At the robot's wrist a small servo turns the hand, and two ball bearings keep the hand's weight off it. Your part holds those bearings. We need 1,200 a year.

Heights are from the servo's face. A 2.5 mm steel tab lies on it, and your part stands on that tab. The servo's round boss, 23.95 mm across, comes through and ends at 4 mm. M2 threads in the servo sit at (±10.5, ±10.5) mm. The bearings are 15 x 24 x 5 mm; their inner rings are clamped to the servo's output at 4.5 to 9.5 and 12.5 to 17.5 mm, whatever the tab's real thickness. The hand's frame turns above 21 mm, and finger cables wrap round at 33 mm radius.

Hand and load together bend the joint by 0.8 N m. Bearings and output must line up.

The bearing centres are 8 mm apart, so 0.8 N m puts 100 N on each. That is little for aluminium; alignment matters more. I turn the housing from 6061-T6 bar, 34 mm in diameter and 15 mm long.

Two H7 bores of 24 mm take the outer rings. The lower one also fits over the servo's boss, which centres the whole joint.

The inner rings already fix the bearings' height. If the housing fixed it as well, any error in the tab's thickness would load the balls sideways. The web between the bores is therefore only 2.4 mm wide and stays 0.3 mm off both rings; retaining compound sets them where they come to rest.

Four 2.4 mm holes take long M2 screws through to the servo. Their heads end about 1.5 mm under the turning hand frame.

The model, in build123d:

```python
"""Wrist housing. It stands on z = 0, the top of the tab, 2.5 mm above the servo's face."""

import math
from collections import namedtuple
from functools import cache
from build123d import *

Servo = namedtuple("Servo", "width length depth square screw horn circle bore outside wide web plate flange spigot pin")
BIG = Servo(44, 72, 52, 17.5, 3, 29, 17, 25, 37, 7, 7, 3, 4, 6, 3)  # 6805 bearings
SMALL = Servo(26, 40, 30, 10.5, 2, 18, 10, 15, 24, 5, 3, 2.5, 3.5, 4, 2.5)  # 6802 bearings
CLEAR = {2: 2.4, 3: 3.4, 4: 4.5, 5: 5.5, 6: 6.6, 8: 9}  # ISO 273, medium
LEAD_IN = 0.3
SEAT_PLAY = 0.03  # the most play of a bearing in its H7 bore, filled by retaining compound; the wrist's bores are drawn at 24.03 with it, but cut to 24 H7 (24.000 to 24.021)
RING_FLOAT = 0.3
SINK_D, SINK_RIM = 6.8, 1  # countersink for M3, and what the shoulder's housing has more round it


def mirrored(points):
    return [*points, *[(-x, y) for x, y in points if x]]


def turned(*points):
    """A body of revolution about z through (radius, z)."""
    return Solid.revolve(Face(Wire.make_polygon([(r, 0, z) for r, z in points])), 360, Axis.Z)


def square(half, x=0, y=0):
    return [(x + a * half, y + b * half) for a in (-1, 1) for b in (-1, 1)]


def horn_top(s):
    return s.plate + 2


def pack(s):
    return 2 * s.wide + s.web


def housing_d(s):
    return 2 * math.ceil(s.square * math.sqrt(2) + s.screw + SINK_RIM * (s is BIG))


def sunk_screws(s):
    """Two of the four screws are countersunk in the big housing, at the robot's shoulder; none are in the wrist's."""
    return mirrored([(s.square, -s.square)]) if s is BIG else []


def housing_l(s):
    return horn_top(s) - s.plate + pack(s)


def housing(s):
    """The servo's boss pilots it. The outer rings lie in H7 bores, clear of the web: they find their place when the shaft is screwed
    to the horn, whatever the plate's thickness, and retaining compound then sets them there."""
    r, seat, web, length, c = housing_d(s) / 2, (s.outside + SEAT_PLAY) / 2, s.outside / 2 - 1.25, housing_l(s), LEAD_IN
    low, high = length - s.wide - s.web + RING_FLOAT, length - s.wide - RING_FLOAT
    with BuildPart() as part:
        add(turned((seat + c, 0), (r, 0), (r, length), (seat + c, length), (seat, length - c), (seat, high), (web, high), (web, low), (seat, low), (seat, c)))
        with Locations(*square(s.square)):
            Hole(CLEAR[s.screw] / 2)
        for hole in sunk_screws(s):
            with Locations((*hole, length)):
                CounterSinkHole(CLEAR[s.screw] / 2, SINK_D / 2, counter_sink_angle=90)
    return part.part


@cache
def make_wrist_housing():
    return housing(SMALL)


result = make_wrist_housing()
```
